Two of these lock the dome of a pool robot to its deck. Attendants open them by hand, without tools, after every run, and the whole robot is hoisted through them. 400 a year.

Geometry, from the deck's face and the dome's axis:
- Two fixed steel pins, 7.9 mm across, stand 56 mm apart on a line 219 mm from the axis. Each has a 13 mm head, 3 mm thick, whose underside is 22 mm up. They are screwed onto studs in the deck from above, once the part lies in place.
- The dome's skirt has a slot from 30.5 to 36.5 mm up, about 40 mm wide, at a radius of 194 to 198 mm. Behind it a wall stands at about 190.5 mm.
- A rim of 204.5 mm radius lies below the slot, up to 21 mm.
- Nothing may stand further out than 236 mm.

Loads: 175 N upward at the slot. It must stay shut by itself, and open with 10 to 20 N at its free end. Chlorinated water.

The part swings flat on the deck, reaches over the rim into the dome's slot, and clicks shut. Acetal slides on the pins, springs well and is milled from two sides without tooling.

The tongue is 34 mm wide and 4.3 mm thick, from 30.7 to 35 mm up, and ends at a radius of 191.5 mm with a 1.5 mm lead-in. The dome pulls it 12.5 mm from its root: 175 x 12.5 / 105 = 21 MPa.

The pull tips the catch about its outer edge, at 230 mm. The pins' heads hold it down with 175 x 34 / 11 / 2 = 270 N each, so they sit in pockets on seats 21.8 mm up, which leaves 0.2 mm to swing.

One pin is the pivot. The other, the keeper, enters an arc-shaped slot, 8.4 mm wide. The slot's outer wall is a finger 1.6 mm thick, freed at its root by a 5.2 mm gap. A bump on it must give 0.5 mm to pass the pin. I estimate 12 N at the free end, still to be tested.

CAD program (CadQuery, mm):

```python
"""Catch."""

import math
import cadquery as cq

DECK_Z = 137
PIN_D = 7.9
PIN_L = 22
PIN_HOLE = 8
LATCH_Z = 167.5
CATCH_R = 208.5
CATCH_PIN_R = 219
CATCH_OUT_R = 230
CATCH_H = 35
CATCH_PINS = 56
TONGUE_R, TONGUE_W, TONGUE_LEAD = 191.5, 34, 1.5
FINGER_T, FINGER_ROOT, FINGER_GAP, DETENT_R, DETENT = 1.6, 5.5, 5.2, 1.2, 0.5  # the slot's outer wall springs, and clicks behind the keeper pin with 12 N


def polar(r, angle):
    return r * math.cos(math.radians(angle)), r * math.sin(math.radians(angle))


def corner(a, b, c):
    """The angle between sides a and b of a triangle, opposite side c."""
    return math.degrees(math.acos((a ** 2 + b ** 2 - c ** 2) / (2 * a * b)))


TONGUE_Z, TONGUE_X, CATCH_SEAT = LATCH_Z + 0.2 - DECK_Z, TONGUE_R - CATCH_PIN_R, PIN_L - 0.2
CATCH_POCKET = 14.5
CATCH_SLOT = 8.4
CATCH_SLOT_ARC = 20
SLOT_START = 90 + math.degrees((CATCH_SLOT - PIN_D) / 2 / CATCH_PINS)
SLOT_END = SLOT_START + CATCH_SLOT_ARC
FINGER_R = CATCH_PINS + CATCH_SLOT / 2
FINGER_CLEAR = FINGER_R - FINGER_GAP - 0.5  # beyond this the catch is no higher than the seat of the keeper's head


def catch_plan(tongue, height):
    """Origin: the pivot. X points away from the dome's centre."""
    cx, cy = -CATCH_PIN_R, CATCH_PINS / 2
    out, end = CATCH_OUT_R - CATCH_PIN_R, FINGER_R + FINGER_T
    plan = (
        cq.Workplane("XY")
        .polyline([(-20, -16), (out, -8), (out, end), (-20, end)])
        .close()
        .extrude(height)
    )
    plan = plan.edges("|Z").edges(">X").edges("<Y").fillet(6)
    plan = plan.edges("|Z").edges(">X").edges(">Y").fillet(3)
    plan = plan.cut(cq.Workplane("XY").pushPoints([(cx, cy)]).circle(CATCH_R).extrude(height))
    plan = plan.edges("|Z").edges("<Y").fillet(5)
    if tongue:
        plan = plan.union(
            cq.Workplane("XY")
            .pushPoints([(TONGUE_X / 2, cy)])
            .rect(-TONGUE_X, TONGUE_W)
            .extrude(height)
            .edges("|Z")
            .fillet(3)
        )
        plan = (
            plan.edges("|Z")
            .filter(
                lambda e: abs(math.hypot(e.Center().x - cx, e.Center().y - cy) - CATCH_R) < 0.01
                and abs(e.Center().y - cy) < TONGUE_W / 2 + 0.01
            )
            .fillet(4.5)
        )
    return plan


def keeper_slot(width):
    inner, outer = CATCH_PINS - width / 2, CATCH_PINS + width / 2
    middle = (SLOT_START + SLOT_END) / 2
    return (
        cq.Workplane("XY")
        .moveTo(*polar(outer, SLOT_START))
        .threePointArc(polar(outer, middle), polar(outer, SLOT_END))
        .tangentArcPoint(polar(inner, SLOT_END), relative=False)
        .threePointArc(polar(inner, middle), polar(inner, SLOT_START))
        .tangentArcPoint(polar(outer, SLOT_START), relative=False)
        .close()
        .extrude(CATCH_H)
    )


def detent_slot():
    """The keeper's slot with the finger's bump, which touches the pin when the catch is shut.

    Its outer part runs on past the slot's end, and frees the finger to its root.
    """
    touch = PIN_D / 2 + DETENT_R
    radius = CATCH_PINS + touch - DETENT
    at = 90 + corner(radius, CATCH_PINS, touch)
    bump = polar(radius, at)
    foot = corner(radius, FINGER_R, DETENT_R)

    root = 90 - math.degrees(math.asin(FINGER_ROOT / (FINGER_R - FINGER_GAP / 2)))
    gap = FINGER_R - FINGER_GAP
    inner = CATCH_PINS - CATCH_SLOT / 2
    join = SLOT_START - corner(gap, CATCH_PINS, CATCH_SLOT / 2)

    slot = (
        cq.Workplane("XY")
        .moveTo(*polar(FINGER_R, root))
        .threePointArc(polar(FINGER_R, (root + at - foot) / 2), polar(FINGER_R, at - foot))
        .threePointArc(polar(radius - DETENT_R, at), polar(FINGER_R, at + foot))
        .threePointArc(polar(FINGER_R, (at + foot + SLOT_END) / 2), polar(FINGER_R, SLOT_END))
        .tangentArcPoint(polar(inner, SLOT_END), relative=False)
        .threePointArc(polar(inner, (SLOT_START + SLOT_END) / 2), polar(inner, SLOT_START))
        .tangentArcPoint(polar(gap, join), relative=False)
        .threePointArc(polar(gap, (join + root) / 2), polar(gap, root))
        .tangentArcPoint(polar(FINGER_R, root), relative=False)
        .close()
        .extrude(CATCH_H)
    )
    return (
        slot.edges("|Z")
        .filter(lambda e: math.hypot(e.Center().x - bump[0], e.Center().y - bump[1]) < DETENT_R + 0.01)
        .fillet(FINGER_GAP / 2)
    )


part = catch_plan(False, TONGUE_Z).union(
    catch_plan(True, CATCH_H - TONGUE_Z).translate((0, 0, TONGUE_Z))
)
part = part.cut(
    cq.Workplane("XZ")
    .polyline([(TONGUE_X, TONGUE_Z), (TONGUE_X + TONGUE_LEAD, TONGUE_Z), (TONGUE_X, TONGUE_Z + TONGUE_LEAD)])
    .close()
    .extrude(-CATCH_PINS)
)
part = (
    part.faces(">Z")
    .workplane(origin=(0, 0, CATCH_H))
    .cboreHole(PIN_HOLE, CATCH_POCKET, CATCH_H - CATCH_SEAT)
)
part = part.cut(detent_slot())
part = part.cut(keeper_slot(CATCH_POCKET).translate((0, 0, CATCH_SEAT)))
part = part.cut(
    cq.Workplane("XY", origin=(0, FINGER_CLEAR, CATCH_SEAT))
    .box(CATCH_PINS, CATCH_POCKET, CATCH_H, centered=(True, False, False))
)

result = part
```
